A satellite antenna with a built-in compass must sit on top of a boat's aluminium lid, open to the sky and pointing dead ahead. One seat is needed a year.

Datum: the lid's upper face, at the centre of its hole.
- The lid is 3 thick. The hole is 20 across, with a flat that makes it 18 on the aft side.
- The antenna is a disc, 40 across and 7 high. A peg 3 across and 3 long stands under it, 14 ahead of centre. Its 3 mm lead leaves below, at the centre.
- Neither seat nor antenna may turn.
- Rain must not stand around the antenna, nor enter the box (IP65).
- It stays in full sun.

Pointing comes first. A spigot with a flat drops into the lid's keyed hole, with 0.25 play a side, and a blind hole 14 ahead takes the antenna's peg. Neither can be fitted the wrong way round. The play still lets the seat settle up to 5° off line, and the antenna 2° more. Once the sealant has set, the boat is therefore laid along a known bearing, and the compass's error is entered in its autopilot as a fixed correction.

The spigot is 2 long, so it ends within the lid's thickness. The body is a ring, 50 across and 11 high, whose cup is 40.5 wide with its floor 5 up. The antenna therefore stands 1 proud of the rim and sees the sky freely. A slot 3 × 3 leads water aft from the cup through the rim. The lead passes down a 12 mm hole.

The broad underside is bedded in sealant on the lid, as is the antenna in its cup. For one small piece with keyed shapes on both sides, PA12 powder printing fits, painted against the sun.

The part in FreeCAD (millimetres):

```python
"""Antenna seat. The antenna stands 1 proud of its rim, which drains aft. The spigot's flat and the peg's hole keep the compass within 7 degrees of the boat's line."""

import math

import FreeCAD as App
import Part
from FreeCAD import Vector

LEAD = 0.5  # lead-in chamfer
PLAY = 0.25
LID_T = 3
SEAT_FLAT = 18
SEAT_D = 50
SEAT_H = 11
SEAT_SPIGOT_D = 20
PUCK_D = 40
PUCK_AT = 5
LEAD_HOLE = 12
PEG_XY, PEG_D, PEG_L, DRAIN_W = (0, -14), 3, 3, 3  # the peg points the compass ahead


def half_section(*points):
    """A profile of (radius, z) corners, to revolve about z."""
    corners = [Vector(x, 0, z) for x, z in points]
    return Part.Face(Part.makePolygon(corners + corners[:1]))


def flatted(diameter, across):
    """A circle with one flat, toward +y."""
    radius = diameter / 2
    y = across - radius
    x = math.sqrt(radius**2 - y**2)
    left, right = Vector(-x, y, 0), Vector(x, y, 0)
    arc = Part.Arc(left, Vector(0, -radius, 0), right).toShape()
    flat = Part.LineSegment(right, left).toShape()
    return Part.Face(Part.Wire([arc, flat]))


SEAT_SPIGOT_L = LID_T - 1

r, cup = SEAT_D / 2, PUCK_D / 2 + PLAY
spigot = flatted(SEAT_SPIGOT_D - 2 * PLAY, SEAT_FLAT - 2 * PLAY).extrude(Vector(0, 0, -SEAT_SPIGOT_L))
spigot = spigot.makeChamfer(LEAD, [e for e in spigot.Edges if e.CenterOfMass.z < -SEAT_SPIGOT_L + 0.01])
body = half_section((0, 0), (r, 0), (r, SEAT_H - 1), (r - 1, SEAT_H), (cup + LEAD, SEAT_H), (cup, SEAT_H - LEAD), (cup, PUCK_AT), (0, PUCK_AT)).revolve(Vector(0, 0, 0), Vector(0, 0, 1), 360)
seat = body.fuse(spigot).removeSplitter()

lead_hole = Part.makeCylinder(LEAD_HOLE / 2, 2 * SEAT_H, Vector(0, 0, -SEAT_H))
drain = Part.makeBox(DRAIN_W, SEAT_D, DRAIN_W, Vector(-DRAIN_W / 2, 0, PUCK_AT))
peg_hole = Part.makeCylinder(PEG_D / 2 + PLAY, PEG_L + LEAD, Vector(*PEG_XY, PUCK_AT - PEG_L - LEAD))
seat = seat.cut(lead_hole).cut(drain).cut(peg_hole)

result = seat.removeSplitter()
Part.show(result)
```
